This is the upper of two decks, 48 mm apart, that clamp six arm roots in a drone's body; a rotor's 95 N at 880 mm radius becomes about 1.5 kN in the deck's plane at each arm. The arms lie every 60 degrees from the x axis, each with M4 bolts at 90 and 124 mm from the centre, 16.5 mm to either side, and their roots widen from 135 mm outward. Four leg blocks have M4 bolts on 24 x 40 mm about (±109, ±71), turned 18 degrees, with a key that leans 12 degrees outward and crosses this deck near (±125, ±76) on its way down to a leg screw; a battery tray fixes with M4 at (±78, ±45), a circuit board 153 mm across its plugs must lift out through the middle, cables pass at the front, and 80 a year are needed.

Nearly all the load lies in the plane of the deck, so flat 6061-T6 of 2 mm is enough, laser-cut with every hole and anodised.

The outline is a hexagon, 135 mm from the centre to each side, so that it stops where the roots widen. A hexagon alone would miss the leg blocks' outer bolts; I add a rectangle of 270 x 204 mm, which covers them.

The opening in the middle is 160 mm, 3 mm clear of the board's plugs all round. About 9 mm of metal remains between it and the inner arm bolts. A round notch at the front lets the cables by; its twin at the rear carries none, but lets the deck go on either way round. Each still leaves a 34 mm web beside the opening. Four slots in the edges let the key down to the leg screws, so a leg can be changed with the deck in place. The tray's holes are 5.4 mm, for pressed-in nuts, since nobody can hold a loose one underneath.

The part in OpenSCAD (millimetres):

```openscad
// Upper deck. The power board lifts out through its opening.

$fn = 96;

DECK_GAP = 48;
UPPER_DECK = 2;
DECK_APOTHEM = 135;
DECK_OPENING = 160;
ROOT_BOLTS = [for (x = [90, 124], y = [-16.5, 16.5]) [x, y]];
DECK_NOTCH_Y = 152;
TRAY_SCREWS = [for (x = [-78, 78], y = [-45, 45]) [x, y]];
ARMS = 6;
SKID_X = 402;
LEG_Y = 166;
LEG_SPLAY = 18;
LEG_RADIUS = 325;
LEG_ANGLE = 78;
LEG_TOP = 72;
LEG_PIN = 22;
LEG_SEAT = 308;
LEG_SCREW_PITCH = [24, 40];
LEG_SCREWS = [for (u = [-1, 1], v = [-1, 1])
    [LEG_SEAT + u * LEG_SCREW_PITCH[0] / 2, v * LEG_SCREW_PITCH[1] / 2]];

module rounded_rectangle(size, r) {
    offset(r) square([size[0] - 2 * r, size[1] - 2 * r], center = true);
}

module bore(d, at) {
    for (p = at) translate(p) circle(d = d);
}

// Repeats its children at all four legs.
module at_corners() {
    for (x = [0, 1], y = [0, 1])
        mirror([x, 0, 0]) mirror([0, y, 0]) children();
}

// At a leg's foot on the skid's axis, with x along the leg's plane toward the fuselage.
module leg_frame() {
    translate([SKID_X, LEG_Y]) rotate(180 + LEG_SPLAY) children();
}

// It reaches over the legs, and stops short of the roots' cones.
module deck_outline() {
    rotate(30) circle(r = DECK_APOTHEM / cos(30), $fn = 6);
    rounded_rectangle([2 * DECK_APOTHEM, 204], 6);
}

// Distance from a leg's foot, along its plane, to its upper end.
function leg_end() = LEG_RADIUS * (1 - cos(LEG_ANGLE)) + LEG_TOP * sin(LEG_ANGLE);

// Where a key passes on its way to a leg's screw, so far above the leg's axis.
function leg_key_spot(height) =
    let (reach = leg_end() - LEG_PIN * sin(LEG_ANGLE) - height * cos(LEG_ANGLE))
    [SKID_X - reach * cos(LEG_SPLAY), LEG_Y - reach * sin(LEG_SPLAY)];

translate([0, 0, DECK_GAP / 2])
linear_extrude(UPPER_DECK)
difference() {
    deck_outline();

    for (k = [0 : ARMS - 1]) rotate(360 / ARMS * k) bore(4.5, ROOT_BOLTS);
    at_corners() leg_frame() bore(4.5, LEG_SCREWS);
    bore(5.4, TRAY_SCREWS);
    bore(DECK_OPENING, [[0, 0]], $fn = 360);
    bore(76, [[0, -DECK_NOTCH_Y], [0, DECK_NOTCH_Y]], $fn = 240);

    at_corners()
        translate(leg_key_spot(90) + [10, 0])
            rounded_rectangle([48, 24], 10);
}
```
